A bar is needed between the two front legs of a spraying drone, to hold the front of its liquid tank. Measure from the bar's middle.

Clamp fittings on the legs grip it from 193 mm outward on each side; their bores are 28 mm and end at 253 mm. Two load cells under the tank are clamped on at ±125 mm, also with 28 mm seats. Each presses down with up to 320 N at 2 g, 39.5 mm behind the bar's axis. A lamp and a small controller hang near the middle from the same kind of seat. Their positions are set at assembly, so the bar shouldn't need to be turned to a mark. Mud, crop chemicals and daily hosing. 20,000 a year.

Every neighbour clamps round 28 mm, so a plain round tube does the job. It's sawn to 504 mm, which leaves about 1 mm at each end of the fittings. Without holes or flats it fits in any rotation, and nothing weakens it.

In aluminium 6061-T6 with a 2.5 mm wall, a load cell bends it with 320 N × 68 mm = 22 N m, or 19 MPa. The offset adds 320 N × 39.5 mm = 13 N m of twist, about 5 MPa. Both are far below what the alloy carries, and the bar sags only about 0.3 mm.

Powder coat keeps chemicals off the outside.

CAD program (build123d, mm):

```python
"""Front crossbar."""

import math
from build123d import *

UP = (0, 0, 1)


def sin(degrees):
    return math.sin(math.radians(degrees))


def cos(degrees):
    return math.cos(math.radians(degrees))


def tan(degrees):
    return math.tan(math.radians(degrees))


def polar(radius, degrees):
    return radius * cos(degrees), radius * sin(degrees)


SKID_X, SKID_Z, LEG_LEAN = 366, 19, 13.7
CROSSBAR_D = 28
CROSSBAR_WALL = 2.5
FOOT_Y = (-295, 381)
KNEE_ANGLE = 25
KNEE_H = (79, 90)
LEG_RAKE = (11.7, 33.5)
CROSSBAR_H = (393, 245)
CROSSBAR_END = 21


def along(point, distance, degrees):
    return tuple(a + b for a, b in zip(point, polar(distance, degrees)))


def leg_heading(k):
    """Up the front (0) or the rear (1) leg."""
    return 90 + (2 * k - 1) * LEG_RAKE[k]


def leg_point(k, h):
    knee = FOOT_Y[k] + (2 * k - 1) * KNEE_H[k] * tan(KNEE_ANGLE)
    return along((knee, KNEE_H[k]), (h - KNEE_H[k]) / cos(LEG_RAKE[k]), leg_heading(k))


def tee_frame(k):
    """On the left leg: x runs inward along the crossbar and y upward, in the plane of both tubes."""
    up = Plane(GEAR * Rot(0, 0, leg_heading(k))).x_dir
    return Plane((GEAR * Pos(leg_point(k, CROSSBAR_H[k]))).position, x_dir=(-1, 0, 0), z_dir=Vector(-1, 0, 0).cross(up)).location


GEAR = Plane((SKID_X, 0, SKID_Z), x_dir=(0, 1, 0), z_dir=(cos(LEG_LEAN), 0, sin(LEG_LEAN))).location


def discs(d, *centres):
    with BuildSketch() as sketch:
        with Locations(*centres or [(0, 0)]):
            Circle(d / 2)
    return sketch.sketch


def pad(sketches, axis, start, end, draft=0, mode=Mode.ADD, at=Location()):
    """Extrudes along axis from start to end, narrowing by draft. Sketch axes: (y, z) on X, (x, z) on Y, (x, y) on Z."""
    plane, way = {"X": (Plane.YZ, 1), "Y": (Plane.XZ, -1), "Z": (Plane.XY, 1)}[axis]
    solids = []
    for face in (f for s in (sketches if isinstance(sketches, list) else [sketches]) for f in s.faces()):
        solid = extrude(face, abs(end - start), dir=UP, taper=draft, mode=Mode.PRIVATE).solid()
        if solid.center().Z * way * (end - start) < 0:
            solid = solid.mirror(Plane.XY)
        solids.append(at * plane.offset(way * start).location * solid)
    if mode != Mode.PRIVATE:
        add(solids, mode=mode)
    return Part(solids)


def pocket(sketches, axis, start, end, draft=0, at=Location()):
    return pad(sketches, axis, start, end, draft, Mode.SUBTRACT, at)


k = 0

half = tee_frame(k).position.X - CROSSBAR_END
with BuildPart() as bar:
    pad(discs(CROSSBAR_D), "X", -half, half)
    pocket(discs(CROSSBAR_D - 2 * CROSSBAR_WALL), "X", -half, half)

result = bar.part
```
